This cover closes the gear train of a small model-helicopter servo and also mounts the servo; 10,000 are needed a year. Heights are from its joint with the 35.1 x 15.1 mm case below, and lengths from the middle of that case. The case's 13.0 x 33.0 mm deck rises 1.7 mm into the cover; its corners are cut away beyond ±3.65, ±13.65 mm, so that the cover's screw posts reach down to the joint. A 6 x 10 x 2.5 mm bearing sits at +9.2 mm, from 10.3 to 12.8 mm up, and takes 120 N sideways; a 5.9 mm splined shaft passes through it to a horn that sweeps above 14.5 mm. Two bushes, 3.3 mm across and 2.2 mm long, face down at 9.74 mm, at +1.0 and -5.75 mm. Gears up to 12.5 mm across turn below them. Four 1.6 mm screws at ±5.35, ±15.35 mm reach 4.5 mm in. The frame meets the cover at 3.1 mm, with 4.2 mm rubber bushes pushed in from the ends on a 42.6 x 7.6 mm pattern.

The cover has to hold a bearing and two bushes in line, yet stay light. Glass-filled nylon, injection moulded, gives all the seats and the mounting ears in one shot, which pays at 10,000 a year.

The walls are 1 mm, which with the draft leaves about 12.9 mm inside for the 12.5 mm gear. The bearing seat is 0.02 mm tight, and 120 N over 10 x 2.5 mm is only 4.8 MPa on the nylon. A 0.8 mm wall rings the bearing and each bush, and 0.8 mm ribs tie these rings to the side walls, so a thin shell can carry the side load. The roof is relieved 0.15 mm over the bearing's inner ring so that it turns freely.

The ears are 1.8 mm thick, and 1.8 mm slots open their holes to the ends for the rubber bushes. Screw pilots are 1.35 mm, and narrower cores run on above them to keep the corner posts from being solid. Everything draws along the shaft, and the walls have 0.6° of draft. The far end slopes and the sides carry long facets.

The model, in build123d:

```python
"""Top cover. Z is up from the servo's underside, so the joint with the case is at 16.1; the servo's lead leaves at the +Y end, and the far end is -Y."""

import functools
import math
from collections import namedtuple
from build123d import *

WIDTH, LENGTH, HEIGHT = 15.1, 35.1, 29.0
SEAM = 16.1
CORNER_CUT = 0.9
WALL = 1.0  # top cover
DRAFT = 0.6  # degrees
FIT = 0.05  # play a side in the stepped joints
LEAD_IN, INSIDE_R = 0.2, 0.3
SCREW_X, SCREW_Y = 5.35, 15.35  # case screws
CLEAR_D, PILOT_D, PILOT_DEPTH = 1.8, 1.35, 5.6
CORED_D, CORED_TOPS = 1.15, (24.9, 27.6)  # the pilots run on and core the posts, at the far end and the lead end
POST_R = 1.7
EDGE_R, CORNER_R = 0.8, 1.1
EAVES, SLOPE_RUN = 24.5, 3.8  # the far end slopes from the eaves to the top
FACET_START, FACET_LEAN = 0.5, 39.0  # the side facets: drop at the lead end, degrees from upright
EAR_Z, EAR_T, EAR_W, EAR_SPAN, EAR_R, EAR_EDGE = 19.2, 1.8, 14.6, 48.6, 1.2, 0.2
EAR_BLEND = 0.5
HOLE_X, HOLE_Y, HOLE_D, HOLE_SLOT = 7.6, 42.6, 4.2, 1.8  # mounting pattern for bushes and 2.6 mm screws
BOSS_DS, BOSS_STEP, BOSS_EDGE = (12.0, 9.2), 0.5, 0.3
SHAFT_HOLE = 6.3
BOSS_WALL, RIB_W = 0.8, 0.8  # round the bearing and the bushes
BACKLASH = 0.01
Gear = namedtuple("Gear", "module teeth shift addendum backlash", defaults=[1.0, BACKLASH])
SECOND_PINION, THIRD_WHEEL = Gear(0.3, 10, 0.42, 0.85), Gear(0.3, 35, -0.42)
THIRD_PINION, OUTPUT_WHEEL = Gear(0.4, 11, 0.4, 0.9), Gear(0.4, 30, -0.4)


def centres(pinion, wheel):
    return pinion.module * (pinion.teeth + wheel.teeth) / 2


OUTPUT_Y = 9.2
MIDDLE_Y = OUTPUT_Y - centres(THIRD_PINION, OUTPUT_WHEEL)
OUTER_Y = MIDDLE_Y - centres(SECOND_PINION, THIRD_WHEEL)
TOP_PLAY = 0.09
TRAIN_TOP = 25.75
BUSH_D = 3.3
BUSH_LENGTH = 2.2
BUSH_PROUD = 0.15
BUSH_Z = TRAIN_TOP + TOP_PLAY
SPLINE_TOP = 33.5
Bearing = namedtuple("Bearing", "bore outside width inner_land outer_land")
UPPER = Bearing(6.0, 10.0, 2.5, 6.9, 8.9)
UPPER_Z = 26.4
RING_PRESS = 0.02
RING_RELIEF = 0.15
CORNERS = [(x, y) for x in (-SCREW_X, SCREW_X) for y in (-SCREW_Y, SCREW_Y)]
UP = (Align.CENTER, Align.CENTER, Align.MIN)
DOWN = (Align.CENTER, Align.CENTER, Align.MAX)


def level(z):
    return Plane.XY.offset(z)


def notched(inset, post_r, blend):
    """The room between the walls and four square corner posts, rounded toward the middle: the joint of deck and top cover."""
    with BuildSketch() as plan:
        Rectangle(WIDTH - 2 * inset, LENGTH - 2 * inset)
        with GridLocations(2 * (SCREW_X + post_r), 2 * (SCREW_Y + post_r), 2, 2):
            RectangleRounded(4 * post_r, 4 * post_r, post_r, mode=Mode.SUBTRACT)
        fillet([v for v in plan.vertices() if abs(v.X) > SCREW_X + 0.1 or abs(v.Y) > SCREW_Y + 0.1], blend)
    return plan.sketch


def turned(profile):
    """A half section of (radius, height) points, ready to revolve about Z."""
    with BuildSketch(Plane.XZ) as section:
        with BuildLine():
            Polyline(*profile, close=True)
        make_face()
    return section.sketch


def gear_house(side, roof):
    """The top cover's faceted block, set in by so much at the sides and at the top."""
    slope = math.atan2(HEIGHT - EAVES, SLOPE_RUN)
    ridge = Vector(0, LENGTH, HEIGHT - FACET_START - EAVES)
    with BuildPart() as block:
        with BuildSketch(level(EAR_Z)):
            RectangleRounded(WIDTH - 2 * side, LENGTH - 2 * side, CORNER_R - side)
        extrude(amount=HEIGHT - roof - EAR_Z, taper=DRAFT)
        far_end = Plane((0, -LENGTH / 2, EAVES), z_dir=(0, -math.sin(slope), math.cos(slope)))
        split(bisect_by=far_end.offset(-roof), keep=Keep.BOTTOM)
        for hand in (-1, 1):
            rise = Vector(-hand * math.tan(math.radians(FACET_LEAN)), 0, 1)
            facet = Plane((hand * WIDTH / 2, -LENGTH / 2, EAVES), z_dir=ridge.cross(rise) * hand)
            split(bisect_by=facet.offset(-roof), keep=Keep.BOTTOM)
    return block.part


@functools.cache
def top_cover_skin():
    """The top cover's outside as one solid: gear house, skirt, output boss and ears."""
    with BuildPart() as skin:
        add(gear_house(EDGE_R, EDGE_R))
        offset(amount=EDGE_R, kind=Kind.ARC)
        split(bisect_by=level(EAR_Z + EAR_EDGE), keep=Keep.TOP)
        extrude(skin.faces().sort_by(Axis.Z)[0], amount=EAR_EDGE)
        # The skirt under the ears is drafted, and its corners are cut like the middle case's
        extrude(skin.faces().sort_by(Axis.Z)[0], amount=EAR_Z - SEAM, taper=DRAFT)
        with BuildSketch(level(EAR_Z)):
            with GridLocations(WIDTH, LENGTH, 2, 2):
                RegularPolygon(CORNER_CUT, 4)
        extrude(amount=SEAM - EAR_Z, taper=-DRAFT, mode=Mode.SUBTRACT)
        for step, d in enumerate(BOSS_DS, 1):
            with Locations((0, OUTPUT_Y, HEIGHT + step * BOSS_STEP)):
                Cylinder(d / 2, 2 * BOSS_STEP, align=DOWN)
            fillet(skin.faces().sort_by(Axis.Z)[-1].edges(), BOSS_EDGE)
        with BuildPart() as ears:
            with BuildSketch(level(EAR_Z)) as plan:
                RectangleRounded(EAR_W, EAR_SPAN, EAR_R)
                with GridLocations(HOLE_X, HOLE_Y, 2, 2):
                    Circle(HOLE_D / 2, mode=Mode.SUBTRACT)
                with GridLocations(HOLE_X, EAR_SPAN, 2, 2):
                    Rectangle(HOLE_SLOT, EAR_SPAN - HOLE_Y, mode=Mode.SUBTRACT)
                jaws = [v for v in plan.vertices() if abs(abs(abs(v.X) - HOLE_X / 2) - HOLE_SLOT / 2) < 0.01]
                fillet(jaws, EAR_EDGE + 0.1)
            extrude(amount=EAR_T)
            fillet(ears.faces().sort_by(Axis.Z)[-1].edges(), EAR_EDGE)
        # Blend of each ear into the end wall
        with BuildSketch(Plane.YZ):
            with Locations((0, EAR_Z + EAR_T)):
                Rectangle(LENGTH + 2 * EAR_BLEND - FIT, 2 * EAR_BLEND - FIT)
                Rectangle(LENGTH - WALL, 2 * EAR_BLEND, mode=Mode.SUBTRACT)
            with Locations((0, EAR_Z + EAR_T + EAR_BLEND)):
                with GridLocations(LENGTH + 2 * EAR_BLEND - FIT, 0, 2, 1):
                    Circle(EAR_BLEND, mode=Mode.SUBTRACT)
        extrude(amount=WIDTH / 2 - CORNER_R, both=True)
    return skin.part


@functools.cache
def make_top_cover():
    ceiling, pad_z = HEIGHT - WALL, BUSH_Z + BUSH_PROUD
    with BuildPart() as room:
        for z in (SEAM, ceiling):
            lean = (z - SEAM) * math.tan(math.radians(DRAFT))
            with BuildSketch(level(z)):
                add(notched(WALL + lean, POST_R - 2 * FIT + lean, 0.4))
        loft(ruled=True)
        with BuildPart(mode=Mode.INTERSECT):
            add(gear_house(0, WALL))
            with Locations((0, 0, EAR_Z)):
                Box(WIDTH, LENGTH, EAR_Z - SEAM, align=DOWN)
        roof = [face for face in room.faces() if face.normal_at().Z > 0.3]
        fillet([edge for face in roof for edge in face.edges()], INSIDE_R)
        # Bearing housing: a ring, tied to the side walls and the two posts beside it
        with BuildSketch(level(UPPER_Z)):
            with Locations((0, OUTPUT_Y)):
                Circle(UPPER.outside / 2 + BOSS_WALL)
                Rectangle(WIDTH, RIB_W)
                for hand in (-1, 1):
                    Rectangle(math.hypot(SCREW_X, SCREW_Y - OUTPUT_Y), RIB_W, align=(Align.MIN, Align.CENTER),
                              rotation=math.degrees(math.atan2(SCREW_Y - OUTPUT_Y, hand * SCREW_X)))
        extrude(amount=HEIGHT - UPPER_Z, mode=Mode.SUBTRACT)
        # Bosses for the two bushes, tied to each other and to the side walls by ribs
        with BuildSketch(level(pad_z)):
            with Locations((0, MIDDLE_Y), (0, OUTER_Y)):
                Circle(BUSH_D / 2 + BOSS_WALL)
                Rectangle(WIDTH, RIB_W)
            with Locations((0, OUTER_Y)):
                Rectangle(RIB_W, MIDDLE_Y - OUTER_Y, align=(Align.CENTER, Align.MIN))
        extrude(amount=HEIGHT - pad_z, mode=Mode.SUBTRACT)
    with BuildPart() as cover:
        add(top_cover_skin())
        add(room.part, mode=Mode.SUBTRACT)
        # Seat of the MR106 bearing, relieved over its inner ring
        r, top = (UPPER.outside - RING_PRESS) / 2, UPPER_Z + UPPER.width
        seat = turned([(0, UPPER_Z), (r + LEAD_IN, UPPER_Z), (r, UPPER_Z + LEAD_IN), (r, top), (UPPER.outer_land / 2 - 0.4, top),
                       (UPPER.outer_land / 2 - 0.4, top + RING_RELIEF), (SHAFT_HOLE / 2, top + RING_RELIEF), (SHAFT_HOLE / 2, SPLINE_TOP), (0, SPLINE_TOP)])
        revolve(seat.moved(Location((0, OUTPUT_Y))), Axis((0, OUTPUT_Y, 0), (0, 0, 1)), mode=Mode.SUBTRACT)
        # Bush seats and pilot holes of the case screws
        with Locations((0, MIDDLE_Y, pad_z), (0, OUTER_Y, pad_z)):
            Cylinder(BUSH_D / 2, BUSH_LENGTH - BUSH_PROUD, align=UP, mode=Mode.SUBTRACT)
            Cone(BUSH_D / 2 + LEAD_IN, BUSH_D / 2, LEAD_IN, align=UP, mode=Mode.SUBTRACT)
        with Locations(*((x, y, SEAM) for x, y in CORNERS)):
            Cylinder(PILOT_D / 2, PILOT_DEPTH, align=UP, mode=Mode.SUBTRACT)
            Cone(CLEAR_D / 2, PILOT_D / 2, 2 * LEAD_IN, align=UP, mode=Mode.SUBTRACT)
        for y, end in zip((-SCREW_Y, SCREW_Y), CORED_TOPS):
            with Locations(*((x, y, SEAM + PILOT_DEPTH) for x in (-SCREW_X, SCREW_X))):
                Cone(PILOT_D / 2, CORED_D / 2, end - SEAM - PILOT_DEPTH, align=UP, mode=Mode.SUBTRACT)
    return cover.part


result = make_top_cover()
```
